A linear axis for clean rooms has a 95 mm slot along the top of its 758 mm aluminium body. We need the strip that keeps it closed while a carriage travels 450 mm.

The strip lies in a recess 110.8 mm wide and 0.5 mm deep, held by magnets 5 mm wide, centred 52 mm either side of the middle. Inside the carriage, guides lift it 14.5 mm. It climbs and falls at 20°, over bends of 50 mm radius, and rollers lay it back. At each end a clamp with two M4 screws holds it, 40 mm either side of the middle and 9 mm from the body's end. Its slack is set at the far clamp.

The carriage runs at 500 mm/s for 10,000 km, which is 25 million passes of 400 mm. People wipe the strip with alcohol. 600 a year go into new machines.

Twenty-five million passes make this a fatigue part, and its thickness sets the stress. At 0.1 mm, a 50 mm bend gives 190,000 × 0.05 / 50 = 190 MPa, and I estimate up to 240 MPa in its free arch; twice the thickness would double that. Full-hard 301 band should endure about 560 MPa, an estimate still to be tested. Cold rolling also makes this stainless steel magnetic, so the magnets can hold it.

It is 110 mm wide and overlaps the slot by 7.5 mm a side. The band is bought at that width with rounded, polished edges, because a crack would start at a nick. A cut-off die shears and punches only the ends, which hardly bend under their clamps.

The near end has two round 4.5 mm holes. The far end has slots with 3 mm of way along the strip, by which the fitter sets the slack. The strip is shown in place, with its wave where the carriage stands at home.

CAD program (build123d, mm):

```python
"""Sealing strip. Full-hard 301, which the cold rolling has made magnetic. Each pass bends it to +240 and -120 MPa; its rounded edges endure about 560 either way."""

import math
from build123d import *

CLEAR = {3: 3.4, 4: 4.5, 5: 5.5, 6: 6.6}
TOP_M = 4
BODY_L = 758
STROKE = 450
HOME_Y = (BODY_L - STROKE) / 2  # the carriage's centre
END_SCREW_Y = 9
CLAMP_SCREW_X = 40
STRIP_W = 110
STRIP_Z = 83.5
STRIP_T, STRIP_LIFT, STRIP_ANGLE, STRIP_R = 0.1, 14.5, 20, 50  # spring band, and its wave inside the carriage
STRIP_SETTING = 3  # way in the slots under the far clamp, by which its slack is set
ROLLER_Y, ROLLER_Z = 93, 91
ROLLER_D = 14
CLAMP_Y = (END_SCREW_Y, BODY_L - END_SCREW_Y)
STRIP_SHIFT = math.tan(math.radians(STRIP_ANGLE / 2))
WAVE_END_Y = ROLLER_Y + math.sqrt((STRIP_R - ROLLER_D / 2) ** 2 - (STRIP_Z + STRIP_T + STRIP_R - ROLLER_Z) ** 2)  # its first bend touches the roller
WAVE_FOOT_Y = WAVE_END_Y - (STRIP_R + STRIP_T) * STRIP_SHIFT
WAVE_CREST_Y = WAVE_FOOT_Y - STRIP_LIFT / math.tan(math.radians(STRIP_ANGLE))


def corners(sketch, points):
    return [v for v in sketch.vertices() if any(math.hypot(v.X - x, v.Y - y) < 0.01 for x, y in points)]


def both_sides(half):
    """A symmetric outline from its right half, which is listed upward."""
    return [*half, *[(-x, *rest) for x, *rest in reversed(half)]]


# The wave lies taut on the guides; with its 0.8 of slack, of which the base takes up 0.006 a degree, it arches 4.5 higher between them
def face_line(up):
    foot, crest = WAVE_FOOT_Y + up * STRIP_SHIFT, WAVE_CREST_Y + up * STRIP_SHIFT
    return [(0, up), (HOME_Y - foot, up), (HOME_Y - crest, STRIP_LIFT + up), (HOME_Y + crest, STRIP_LIFT + up), (HOME_Y + foot, up), (BODY_L, up)]

under, over = face_line(0), face_line(STRIP_T)
with BuildPart() as strip:
    with BuildSketch(Plane.YZ) as wave:
        Polygon(*under, *reversed(over), align=None)
        fillet(corners(wave, [under[2], under[3], over[1], over[4]]), STRIP_R)
        fillet(corners(wave, [over[2], over[3], under[1], under[4]]), STRIP_R + STRIP_T)
    extrude(amount=STRIP_W / 2, both=True)
    with BuildSketch():
        with Locations(*both_sides([(CLAMP_SCREW_X, CLAMP_Y[0])])):
            Circle(CLEAR[TOP_M] / 2)
        with Locations(*both_sides([(CLAMP_SCREW_X, CLAMP_Y[1])])):
            SlotCenterToCenter(STRIP_SETTING, CLEAR[TOP_M], rotation=90)
    extrude(amount=STRIP_T, mode=Mode.SUBTRACT)

result = strip.part
```
